It shuts the rear of a cast stand that holds a tilt motor, and carries the connections. Coordinates: x from the stand's middle, seen from behind; z from the floor, mm.
- Stand: flat rear face, 297 wide, z 520 to 972. Its pocket spans x ±132, z 560 to 956. A 1 mm gasket lies between.
- Motor, 130 square, sticks out backward at z 700; its cables enter a hollow shaft at z 790. Both need room.
- A hood over motor and cables, with a flange of 264 × 312 centred at z 764, comes off often and must carry no wire.
- Power socket: cut-out 86 × 35, four M4 on 103 × 32. Signal socket: Ø22, four M3 on 24 × 24. Air union: M12 × 1. All must stay reachable with the hood on.
- Earth bar: two M4, 92 apart, on bare metal, under the hood.
- Dusty; 300 a year.

The hood may carry no wire, so every connection sits on this plate. The three that are used from outside stand in a row at z 583, below the hood's flange. The earth bar is at z 876, above the window and under the hood.

The plate is 296 × 440 and overlaps the pocket by at least 15 mm for the gasket. Ten M5 screws hold it on the stand. A window of 212 × 234 lets the motor through and leaves hands room for the cables at z 790.

At 4 mm, mild steel gives an M5 thread five turns, so the hood's eight screws, the sockets and the bar need no nuts behind. Nuts would be out of reach once the pocket is shut.

It is laser-cut, drilled and tapped, then powder-coated, with the earth bar's seat left bare.

The part in FreeCAD (millimetres):

```python
"""Stand plate. Its y is the brief's z, the height above the floor; its own z runs backward through the thickness, from the gasket at 0."""

import FreeCAD as App
import Part
from FreeCAD import Vector


def grid(xs, ys):
    return tuple((x, y) for x in xs for y in ys)


CLEAR = {3: 3.4, 4: 4.5, 5: 5.5, 6: 6.6, 8: 9, 10: 11, 12: 13.5, 16: 17.5}
SOCKET_PLATE = 4


def oblong(width, height, r, x=0, y=0):
    """A rounded rectangle, as thick as the plate."""
    box = Part.makeBox(width, height, SOCKET_PLATE, Vector(x - width / 2, y - height / 2, 0))
    return box.makeFillet(r, [e for e in box.Edges if e.BoundBox.ZLength > SOCKET_PLATE / 2])


def rod(d, x, y):
    return Part.makeCylinder(d / 2, SOCKET_PLATE, Vector(x, y, 0))


def tap(spots, d, at=(0, 0)):
    """Tapped holes through the plate."""
    return [rod(d, at[0] + x, at[1] + y) for x, y in spots]


POWER_SCREWS, POWER_HOLE = grid((-51.5, 51.5), (-16, 16)), (86, 35)  # a bulkhead housing of size 16B
SIGNAL_SCREWS, SIGNAL_HOLE = grid((-12, 12), (-12, 12)), 22
EARTH_BAR_SCREWS = grid((-46, 46), (0,))

STAND_PLATE = oblong(296, 440, 22, 0, 751)
STAND_WINDOW = oblong(212, 234, 12, 0, 745)
STAND_PLATE_SCREWS = (*grid((-140, 140), (600, 750, 900)), *grid((-60, 60), (545, 964)))
STAND_SOCKETS, STAND_BAR, STAND_INLET = [(x, 583) for x in (55, -65)], (0, 876), (-25, 583)
HOOD_SCREWS = (*grid((-123, 123), (620, 765, 908)), (-20, 615), (0, 911))
INLET_THREAD = 12

power, signal = STAND_SOCKETS
cover = STAND_PLATE.cut([
    STAND_WINDOW,
    *(rod(CLEAR[5], x, y) for x, y in STAND_PLATE_SCREWS),
    oblong(*POWER_HOLE, 2, *power),
    rod(SIGNAL_HOLE, *signal),
    *tap(POWER_SCREWS, 4, power),
    *tap(SIGNAL_SCREWS, 3, signal),
    *tap(EARTH_BAR_SCREWS, 4, STAND_BAR),
    *tap(HOOD_SCREWS, 5),
    rod(INLET_THREAD, *STAND_INLET),
])

result = cover
Part.show(result)
```
